This is the removable half of a hand-held 12-channel pipette's shell. Points are (height above sole, distance from heel), depths from the parting plane, all in mm.

- Housing: mirrored foot, 121 long, and handle, leaning 19.5°. Rim tongue 0.9 x 1.2. Screw pilots at (11.5, 115.4), (17.5, 4.5), (121.5, 31.3), for 2.2 mm screws with 4.2 mm heads; their bosses end 2.35, 2.35 and 2 deep, and a 0.5 mm divider lies on the first two. A ring clips round both shells from 115 to 129.6 high.
- Tip track: 3 thick, underside 2.2 high, edge 5.8 deep; 120 N lifts this edge.
- Ejector comb, between track and shell: upright from 13 to 109.5, with windows 11.6 long at 30.2, 54.2 and 78.2.
- Two cranks, bores 3.7, at (25.3, 42.0) and (6.9, 93.9), 7.55 to 9.45 deep.
- Along the handle: pump block 27 x 20, its lower end centred at (40.7, 17.3); motor plate 22.4 x 24 at (97.4, 37.3); 2 mm pin of the pipetting trigger at (126.1, 69.8); driver board 40 x 24.4 x 1, its lower end at (89.3, 50.9).
- Ejector trigger: pad 20 wide, its rear edge from (41.3, 44.0) to (80.0, 57.7), drawn 9 into the handle.
- Pipetting trigger: 13 wide, along the handle from 18.5 below its pin to 3 above it; its lower end swings 8° into the handle.
- Pitch rod: 3 mm, 9.2 high, its axis 1.6 to the housing's side of the parting plane; two O-rings of 1 mm cord sit on it side by side, 1.9 from the heel.

It is gripped all day and wiped with 70% ethanol. We need 2,000 a year.

The cover has to close the shell and also carry one edge of the track, two cranks and half of the pump's seats. I mould it in PC-ABS: at 2,000 a year the mould pays, because ribs, studs and screw bosses come with the 2 mm wall.

The track needs support against 120 N, but the comb stands in the way. Nine forks therefore reach through its windows, three in each, and two more stand beyond the ends of its upright. The longest free span of track is 32 mm. Each fork has a flared mouth, since all eleven must find the edge as the cover closes.

The crank studs are 3.5 mm, which leaves 0.1 mm all round in the bores, and a 4.7 mm shoulder behind each keeps the crank off the wall. Slotted ribs locate the pump block and motor plate with 0.1 mm of room. The rim's rebate is 1.35 mm deep, so the 1.2 mm tongue cannot hold the joint open. Four grooves, 0.8 mm deep, give the fingers a hold.

The part in CadQuery (millimetres):

```python
"""Cover, with x up from the sole, y from heel to toe and z from the parting plane into the housing, so that depths in the cover are negative z.

The window side is the housing's, at positive z; what both shells share is drawn there and mirrored for the cover.
In the handle, s runs up its back from the knee and n toward its front.
"""

from math import cos, radians, sin, tan
import cadquery as cq

WALL, DRAFT, FINE_DRAFT, EDGE_R = 2, 1, 0.6, 0.8
LEAN, FOOT_TAPER = 19.5, 4  # handle against the tips' axis; flanks of the foot
KNEE_X, KNEE_Y, TOE_Y, HEEL_R, HALF = 42.5, -2.8, 121, 7, 14.5
INSTEP_S, FRONT_N, CROWN_R = 16.5, 45, 26
RECESS_S, RECESS_N, RECESS_FLOOR_N = 59, 40, 35.5  # behind the ejector trigger
GROOVE_X, GROOVE_PITCH, GROOVES, GROOVE_R, GROOVE_DEEP, GROOVE_END_N = 91.5, 6.2, 4, 2.3, 0.8, 32.5
RING_X0 = 115
RING_X1 = 129.6
RING_END_N = 39.3
RING_SEAT = 0.5
RING_LIP_N, RING_LIP_S, RING_LIP = 35.5, (94.5, 102.5), 0.75
SEAM_X = 129.3  # where the cover ends under the ring
DIVIDER_T, DIVIDER_Z = 0.5, -2.35
SHELL_SCREWS = [(11.5, 115.4, DIVIDER_Z), (17.5, 4.5, DIVIDER_Z), (121.5, 31.3, -2)]  # x, y, z at which the bosses meet
SHELL_BOSS_D = 5
SHELL_SEAT = 1.6
BOARD_T = 1
TRACK_X = 2.2
TRACK_T = 3
TRACK_Z = (-5.8, 8.5)
TRACK_TOP = TRACK_X + TRACK_T
FORKS_Y, FORK_W, FORK_PITCH, FORK_X, FORK_Z = (30, 54, 78), 2, 3.4, (1, 8.2), -4.75  # three forks of the cover at each place
ROD_D = 3
ROD_X = 9.2
ROD_Z = 1.6
DRAG_Y = 1.9
PAD_N = (44.5, 54.3)
PAD_HALF = 10
FLANGE_N = 63
EJECT_STROKE = PAD_N[0] - RECESS_FLOOR_N
SLIDE_S, SLIDE_N, SLIDE_HALF = (12.7, 14.3), (45, 98), 10.6
WEB_S = 0.5
CRANK_S = -1.3
CRANKS_N = (48, 103)
CRANK_Z = (-9.45, -7.55)
STUD_D = 3.5
COMB_HALF = 7.4
COMB_Y = (4.5, 116.5)
COMB_WEB_Y = (13, 109.5)
AXIS_N, BLOCK_S, BLOCK, BLOCK_R, CAP_T = 19.5, 5, (27, 20, 22), 4, 2.5
SEAL_CORD = 1
CAP_S = BLOCK_S + BLOCK[2]
MOTOR_S = 67
MOTOR = (20, 28)
MOTOR_PLATE, MOTOR_PLATE_R = (22.4, 24, 1.9), 5
TRIGGER_S = (84.5, 106)
TRIGGER_HALF = 6.5
HINGE_S, HINGE_N, HINGE_D, HINGE_L, TRIGGER_SWING = 103, 40.5, 2, 20, 8
TRIGGER_SPRING_S = 88.5
TRIGGER_STOP_N = HINGE_N - (HINGE_S - TRIGGER_S[0]) * sin(radians(TRIGGER_SWING))
DRIVER_S = (62, 102)
DRIVER_N = 35
DRIVER_HALF = 12.2


def half(x):
    """Half the thickness of the foot at x."""
    return HALF - (KNEE_X - x) * tan(radians(FOOT_TAPER))


def back(x):
    """y of the back at x."""
    return KNEE_Y + (x - KNEE_X) * (tan(radians(LEAN)) if x > KNEE_X else KNEE_Y / KNEE_X)


XY, XZ = cq.Plane.XY(), cq.Plane.XZ()
GRIP = cq.Plane(origin=(KNEE_X, KNEE_Y, 0), xDir=(cos(radians(LEAN)), sin(radians(LEAN)), 0), normal=(0, 0, 1))  # s, n, z
ACROSS = cq.Plane(origin=GRIP.origin, xDir=GRIP.yDir, normal=GRIP.xDir)  # n, z, s
PUMP = cq.Plane(origin=GRIP.toWorldCoords((0, AXIS_N)), xDir=GRIP.yDir, normal=GRIP.xDir)  # n from its axis, z, s


def grip(s, n):
    """x, y of a place in the handle."""
    return GRIP.toWorldCoords((s, n)).toTuple()[:2]


def instep(y, s=INSTEP_S):
    """x, y of the place at y on a line parallel to the instep."""
    return KNEE_X + (s - (y - KNEE_Y) * sin(radians(LEAN))) / cos(radians(LEAN)), y


def prism(points, z0, z1, draft=0, on=XY):
    """A polygon drawn at z0 and extruded to z1; it narrows on the way by the draft."""
    foot = cq.Workplane(on).workplane(offset=z0).polyline(points).close()
    if draft >= 0:
        return foot.extrude(z1 - z0, taper=draft)
    wider = abs(z1 - z0) * tan(radians(-draft))
    end = cq.Workplane(on).workplane(offset=z1).polyline(points).close().offset2D(wider, "intersection")
    return cq.Workplane(obj=cq.Solid.makeLoft([foot.val(), end.val()]))


def bar(x0, x1, y0, y1, z0, z1, draft=0, on=XY):
    return prism([(x0, y0), (x1, y0), (x1, y1), (x0, y1)], z0, z1, draft, on)


def peg(x, y, d, z0, z1, draft=0, on=XY):
    """A round of diameter d at z0 that runs to z1, and narrows on the way by the draft."""
    foot, way, length = on.toWorldCoords((x, y, z0)), on.zDir * (1 if z1 > z0 else -1), abs(z1 - z0)
    if draft:
        return cq.Workplane(obj=cq.Solid.makeCone(d / 2, d / 2 - length * tan(radians(draft)), length, foot, way))
    return cq.Workplane(obj=cq.Solid.makeCylinder(d / 2, length, foot, way))


def flipped(shape):
    return shape.mirror("XY")


def d_section(x, rear, reach, width, end):
    """A half ellipse from rear, reach long and +-width wide, with straight sides to end."""
    return (
        cq.Workplane("YZ", origin=(x, 0, 0))
        .moveTo(rear + reach, width)
        .ellipseArc(reach, width, 90, 270)
        .lineTo(end, -width)
        .lineTo(end, width)
        .close()
    )


def flank_section(x, inset, reach=HALF):
    slant = inset / cos(radians(LEAN))
    return d_section(x, back(x) + slant, reach - slant, min(half(x), HALF) - inset, TOE_Y + 10)


def flanks(inset):
    """Sides and round back of foot and handle."""
    sections = [flank_section(-1, inset, HEEL_R), flank_section(KNEE_X, inset), flank_section(185, inset)]
    return cq.Workplane(obj=cq.Solid.makeLoft([section.val() for section in sections], True))


def crown(inset):
    """What lies before the handle's crowned front."""
    return bar(RECESS_FLOOR_N - 4, 70, -25, 25, RECESS_S - 10, 200, on=ACROSS).cut(peg(FRONT_N - CROWN_R, 0, 2 * (CROWN_R - inset), 0, 210, on=ACROSS))


def boot(inset):
    """The window side of foot and handle, inset from the skin; the room inside reaches past the parting."""
    step = [(INSTEP_S, RECESS_FLOOR_N), (RECESS_S, RECESS_FLOOR_N), (RECESS_S, FRONT_N + 1)] if inset else [(INSTEP_S, RECESS_N), (RECESS_S - 1.5, RECESS_N), (RECESS_S + 3.5, FRONT_N + 1)]
    points = [(0, -10), grip(0, -10), grip(150, -10), grip(150, FRONT_N + 1), *[grip(*p) for p in step[::-1]], instep(TOE_Y), (0, TOE_Y)]
    if inset:
        side = cq.Workplane("XY", origin=(0, 0, -1)).polyline(points).close().offset2D(-inset, "intersection")
    else:
        corners = cq.selectors.BoxSelector((-1, 30, -1), (85, TOE_Y + 1, 1))
        side = cq.Workplane("XY").placeSketch(cq.Sketch().polygon([*points, points[0]]).vertices(corners).fillet(1.5))
    body = side.extrude(HALF + 3, taper=DRAFT).intersect(flanks(inset)).cut(crown(inset))
    if not inset:
        body = (
            body.faces()
            .filter(lambda f: f.normalAt().z > 0.99)
            .edges()
            .filter(lambda e: e.Center().x < 160 and e.Center().y > back(e.Center().x) + HALF + 3 and abs(e.Center().x - KNEE_X) > 0.1)
            .fillet(EDGE_R)
        )
    return body


def cover_zone(gap=0.0, both=False):
    """The cover's share of the shell."""
    top = 30 if both else 0
    return prism([(-20, -30), (SEAM_X - gap + 30 * tan(radians(DRAFT)), -30), (SEAM_X - gap - top * tan(radians(DRAFT)), top), (-20, top)], -140, 30, on=XZ)


def groove(x):
    """One finger groove, from the flank round the back."""
    r, y, end, turn = HALF + GROOVE_R - GROOVE_DEEP, back(x) + HALF, ring_end(x, GROOVE_END_N - RING_END_N)[1], 75
    c, s = cos(radians(turn)), sin(radians(turn))
    return (
        cq.Workplane("XZ", origin=(x, y, 0))
        .moveTo(0, r)
        .circle(GROOVE_R)
        .revolve(turn, (0, 0, 0), (1, 0, 0))
        .union(peg(x, r, 2 * GROOVE_R, -y, -end, on=XZ))
        .union(cq.Workplane("XY", origin=(x, end, r)).sphere(GROOVE_R, direct=(0, -1, 0)))
        .union(cq.Workplane("XY", origin=(x, y - r * s, r * c)).sphere(GROOVE_R, direct=(0, -c, -s)))
    )


def rib(s0, s1, n0, n1, z):
    """A rib that stands on the window side's wall and ends at z."""
    return bar(s0, s1, n0, n1, z, HALF, -FINE_DRAFT, GRIP)


def rounded_bar(size, r, s0, s1, gap=0.0):
    section = cq.Sketch().rect(size[0] + 2 * gap, size[1] + 2 * gap).vertices().fillet(r + gap)
    return cq.Workplane(PUMP).workplane(offset=s0).placeSketch(section).extrude(s1 - s0)


def openings():
    """Notches in the rim that both shells share, for the window side."""
    sole = d_section(-1, COMB_Y[0] - 0.65, COMB_HALF + 0.2, COMB_HALF + 0.2, COMB_Y[1] + 0.35).extrude(WALL + 1.18)
    return [
        sole.intersect(bar(-5, 5, -5, COMB_Y[1] + 0.35, -1, 12, DRAFT)),
        bar(INSTEP_S - WALL - 0.5, INSTEP_S + 0.5, RECESS_FLOOR_N - 0.05, FLANGE_N + 5, -2, PAD_HALF + 0.2, on=GRIP).intersect(peg(FLANGE_N + 0.2 - 26, 0, 52, 0, 30, on=ACROSS)),
        bar(TRIGGER_S[0] - 1.1, TRIGGER_S[1] + 5, HINGE_N, FRONT_N + 3, -2, TRIGGER_HALF + 0.3, DRAFT, GRIP).intersect(cover_zone(both=True)),
    ]


def recess():
    """The hollow that the ejector trigger is drawn into."""
    return bar(INSTEP_S + 0.1, RECESS_S - 2, RECESS_FLOOR_N - 0.2, FRONT_N + 3, -2, HALF - 2.2, DRAFT, GRIP)


def lip_groove():
    """Takes the ring's lip."""
    return bar(RING_LIP_S[0] - 0.3, RING_LIP_S[1] + 0.3, RING_LIP_N - 0.1, RING_LIP_N + 2, HALF - RING_SEAT - RING_LIP - 0.1, HALF + 1, on=GRIP)


def half_shell():
    """What housing and cover share, for the window side: skin, grooves, the ring's seat, and the seats of pump, board and triggers."""
    ribs = cq.Workplane("XY")
    for s in (BLOCK_S + 12, CAP_S - 3):
        ribs = ribs.union(rib(s, s + 1.2, 0, RECESS_FLOOR_N, 3))
    ribs = ribs.cut(rounded_bar(BLOCK, BLOCK_R, 0, CAP_S + 5, 0.1))
    for s in (BLOCK_S - 1.3, CAP_S + CAP_T + 0.1):
        ribs = ribs.union(rib(s, s + 1.2, 0, RECESS_FLOOR_N, BLOCK[1] / 2 - 1))
    ribs = (
        ribs.union(rib(MOTOR_S - MOTOR_PLATE[2] - 1.3, MOTOR_S + 1.3, 0, AXIS_N + 11.5, MOTOR[0] / 2 + 0.3))
        .cut(rounded_bar(MOTOR_PLATE, MOTOR_PLATE_R, MOTOR_S - MOTOR_PLATE[2] - 0.1, MOTOR_S + 0.1, 0.1))
        .union(rib(DRIVER_S[0] - 1.2, DRIVER_S[0] + 18, DRIVER_N - 1.3, DRIVER_N + BOARD_T + 1.3, DRIVER_HALF - 1.2))
        .union(rib(DRIVER_S[1] - 8, DRIVER_S[1] + 1.2, DRIVER_N - 1.3, FRONT_N, DRIVER_HALF - 1.2))
        .union(rib(TRIGGER_S[0] - 3.5, TRIGGER_SPRING_S + 3.2, DRIVER_N + BOARD_T + 0.25, TRIGGER_STOP_N - 0.02, TRIGGER_HALF - 2))  # stops the trigger
        .union(peg(HINGE_S, HINGE_N, 4.4, TRIGGER_HALF + 0.2, HALF, -DRAFT, GRIP))
        .cut(bar(DRIVER_S[0] - 0.1, DRIVER_S[1] + 0.1, DRIVER_N - 0.1, DRIVER_N + BOARD_T + 0.1, 0, DRIVER_HALF + 0.1, on=GRIP))
        .union(rib(SLIDE_S[0] - 1.4, SLIDE_S[0] - 0.2, SLIDE_N[0] - EJECT_STROKE, SLIDE_N[1] - 4, SLIDE_HALF - 1))
        .intersect(flanks(WALL / 2))
        .intersect(boot(WALL / 2))
    )
    shell = boot(0)
    for k in range(GROOVES):
        shell = shell.cut(groove(GROOVE_X + k * GROOVE_PITCH))
    ring = prism([(RING_X0, 0), (RING_X1, 0), ring_end(RING_X1, 0.2), ring_end(RING_X0, 0.2)], -1, HALF + 1, -DRAFT / 2)
    shell = (
        shell.cut(ring.cut(flanks(RING_SEAT)))
        .cut(boot(WALL).intersect(cover_zone(both=True)))
        .union(ribs)
    )
    for hollow in [*openings(), recess(), lip_groove(), peg(HINGE_S, HINGE_N, HINGE_D + 0.05, 0, HINGE_L / 2 + 0.15, on=GRIP)]:
        shell = shell.cut(hollow)
    return shell


def ring_end(x, more=0.0):
    return x, back(x) + (RING_END_N + more) / cos(radians(LEAN))


def lips(gap):
    """The tongue along the housing's rim, or with a gap its rebate in the cover."""
    outer, inner, deep = 1.1 - gap, WALL + 4 * gap, -1.2 - gap
    heel = [(x, back(x)) for x in (ROD_X + 4 - gap, KNEE_X, RING_X0 - 2 + gap)]
    return [
        prism([(x, y + outer * 1.06) for x, y in heel] + [(x, y + inner * 1.06) for x, y in heel[::-1]], 0, deep),
        bar(INSTEP_S - inner, INSTEP_S - outer, FLANGE_N + 3 - gap, 118 + gap, 0, deep, on=GRIP),
        bar(RECESS_S + 5 - gap, TRIGGER_S[0] - 4 + gap, FRONT_N - inner, FRONT_N - outer, 0, deep, on=GRIP),
    ]


def drag_pocket():
    r, wide = ROD_D / 2 + SEAL_CORD, SEAL_CORD + 0.05
    return bar(ROD_X - r, ROD_X + r, DRAG_Y - wide, DRAG_Y + wide, 0, ROD_Z - r, FINE_DRAFT)


def screw_seat(x, y, z):
    return z - (DIVIDER_T if x < KNEE_X else 0) - SHELL_SEAT


def fork(y, top=FORK_X[1]):
    """Takes the track's edge, with a lead-in, and bears it when tips are pressed on."""
    low, high, floor = TRACK_X - 0.03, TRACK_TOP + 0.02, TRACK_Z[0] - 0.05
    mouth = [(low - 0.6, FORK_Z + 0.2), (low, FORK_Z - 0.4), (low, floor), (high, floor), (high, FORK_Z - 0.15), (high + 0.35, FORK_Z + 0.2)]
    return bar(FORK_X[0], top, y - FORK_W / 2, y + FORK_W / 2, FORK_Z, -HALF, -FINE_DRAFT).cut(prism(mouth, -y - FORK_W, FORK_W - y, on=XZ))


inside = cq.Workplane("XY")
for y in [y + k * FORK_PITCH for y in FORKS_Y for k in (-1, 0, 1)]:
    inside = inside.union(fork(y))
    inside = inside.union(bar(FORK_X[1] - 1, min(22, instep(y, WEB_S - 1)[0]), y - 0.6, y + 0.6, CRANK_Z[1], -HALF, -FINE_DRAFT))  # braces the fork and guides the comb
inside = inside.union(fork(COMB_WEB_Y[0] - 2.5)).union(fork(SHELL_SCREWS[0][1], SHELL_SCREWS[0][0]))
for n in CRANKS_N:  # studs of the cranks
    inside = (
        inside.union(peg(CRANK_S, n, STUD_D + 1.2, CRANK_Z[0] - 0.1, -HALF, -DRAFT, GRIP))
        .union(peg(CRANK_S, n, STUD_D, CRANK_Z[1] - 0.5, -HALF, on=GRIP))
        .union(peg(CRANK_S, n, STUD_D, CRANK_Z[1] - 0.5, CRANK_Z[1], 45, GRIP))
    )
for x, y, z in SHELL_SCREWS:
    inside = inside.union(peg(x, y, SHELL_BOSS_D + 1.4, screw_seat(x, y, z) + SHELL_SEAT, -HALF, -FINE_DRAFT))
x, y, z = SHELL_SCREWS[0]
inside = inside.union(bar(x - 2.2, x + 2.2, y, TOE_Y, z - DIVIDER_T, -HALF, -FINE_DRAFT))  # ties the boss to the toe
inside = inside.intersect(flipped(boot(WALL / 2)))

cover = flipped(half_shell()).intersect(cover_zone(0.1))
neck = flipped(boot(WALL - 0.1).union(openings()[-1].translate(GRIP.xDir)))
cover = cover.cut(neck.intersect(bar(SEAM_X - 0.6, SEAM_X + 1, 0, 80, -HALF, 1)))  # open toward the neck
cover = cover.union(inside)
for hollow in [*lips(0.15), drag_pocket()]:
    cover = cover.cut(hollow)
for x, y, z in SHELL_SCREWS:
    cover = cover.cut(peg(x, y, 4.4, screw_seat(x, y, z), -HALF - 1, -DRAFT)).cut(peg(x, y, 2.4, z + 1, -HALF))

result = cover
```
